A folding chair stands on four round steel tubes, 25 mm outside and 22.6 mm in the bore, cut square. Each needs an end piece that meets the floor, does not mark or slip, and stays in when the chair is dragged. The same piece must suit the front legs, which lean 26° from vertical, and the rear legs, which lean 16.5°; the two pairs spread apart toward the floor. Each tube has a 4.5 mm hole in its wall, 23.5 mm from the end, on the side facing the other pair. Up to 600 N comes down on one foot, on hard floors or wet grass. The yearly need is 800,000.

One moulding for all four legs saves a tool and a sorting error, so the sole has to accept two slants. I tilt it 22.5° and crown it to a 90 mm radius: it rolls to 26° or 16.5° and still touches within the tube's width. The long side faces outward, away from the hole.

The material is a hard TPE, soft enough to grip and firm enough to carry 600 N. Outside, the foot is flush with the 25 mm tube. The shank goes 26 mm up the bore, with three ribs standing 0.24 mm a side over it, which the elastic material takes up. A 3.5 mm pip snaps into the tube's hole, holds the foot and sets the way it faces.

It is injection moulded along its axis, except for the shank: its ribs and pip would lock it in the tool, so two slides shape it and part along the pip. A core leaves 2 to 3.5 mm of wall in the shank, 3 in the sole and 4.5 round the side, and the outside has 0.8° of draft.

The model, in FreeCAD:

```python
"""Foot. Sole toward +z, its toe toward +y."""

import math

import FreeCAD as App
import Part
from FreeCAD import Vector

LEG_D, LEG_WALL = 25, 1.2
FOOT_H, SOLE_ANGLE, SOLE_R, SOLE_T, SOLE_EDGE_R = 18, 22.5, 90, 3, 1.5  # the crowned sole suits both legs' slants
PLUG_L = 26
PLUG_DRAFT = 0.8
FOOT_WALL = 2.4
RIB_Z, RIB_W, RIB_H = (2, 6, 10), 2, 0.5
FOOT_GRIP = 0.24
PIP_Z = 23.5
PIP_D = 3.5
PIP_H = 0.65


def drafted_cylinder(radius, height, z):
    top = radius - height * math.tan(math.radians(PLUG_DRAFT))
    return Part.makeCone(radius, top, height, Vector(0, 0, z))


def leg_shank(grip):
    """The foot's ribbed shank, from z = 0 down, with its pip toward +y; the foot turns it to -y."""
    crest = LEG_D / 2 - LEG_WALL + grip
    root = crest - RIB_H
    # each rib starts where the one above it ends
    ribs = [p for z in RIB_Z for p in ((root, 1 - z), (crest, -z), (crest, -z - RIB_W))]
    ribs.append((root, -RIB_Z[-1] - RIB_W - 1))
    profile = [(0, 0), (root, 0), *ribs, (root - 0.5, -PLUG_L), (0, -PLUG_L), (0, 0)]
    wire = Part.makePolygon([Vector(x, 0, z) for x, z in profile])
    shank = Part.Face(wire).revolve(Vector(0, 0, 0), Vector(0, 0, 1), 360)
    pip = Part.makeCylinder(
        PIP_D / 2, 2 + PIP_H, Vector(0, LEG_D / 2 - LEG_WALL - 2, -PIP_Z), Vector(0, 1, 0)
    )
    tip = max(pip.Faces, key=lambda f: f.CenterOfMass.y)
    pip = pip.makeChamfer(PIP_H / 2, tip.Edges)
    return shank.fuse(pip)


def plug_core(height, wall):
    return drafted_cylinder(LEG_D / 2 - LEG_WALL - RIB_H - wall, PLUG_L + height, -PLUG_L)


tilt = math.radians(SOLE_ANGLE)
crown = Vector(0, SOLE_R * math.sin(tilt), FOOT_H - SOLE_R * math.cos(tilt))  # centre of the sole's sphere

core = plug_core(2 * FOOT_H, FOOT_WALL).common(Part.makeSphere(SOLE_R - SOLE_T, crown))

foot = drafted_cylinder(LEG_D / 2, 2 * FOOT_H, 0).common(Part.makeSphere(SOLE_R, crown))
sole_edges = [e for f in foot.Faces if isinstance(f.Surface, Part.Sphere) for e in f.Edges]
foot = foot.makeFillet(SOLE_EDGE_R, sole_edges)
foot = foot.fuse(leg_shank(FOOT_GRIP).rotated(Vector(0, 0, 0), Vector(0, 0, 1), 180))
foot = foot.cut(core).removeSplitter()

result = foot
Part.show(result)
```
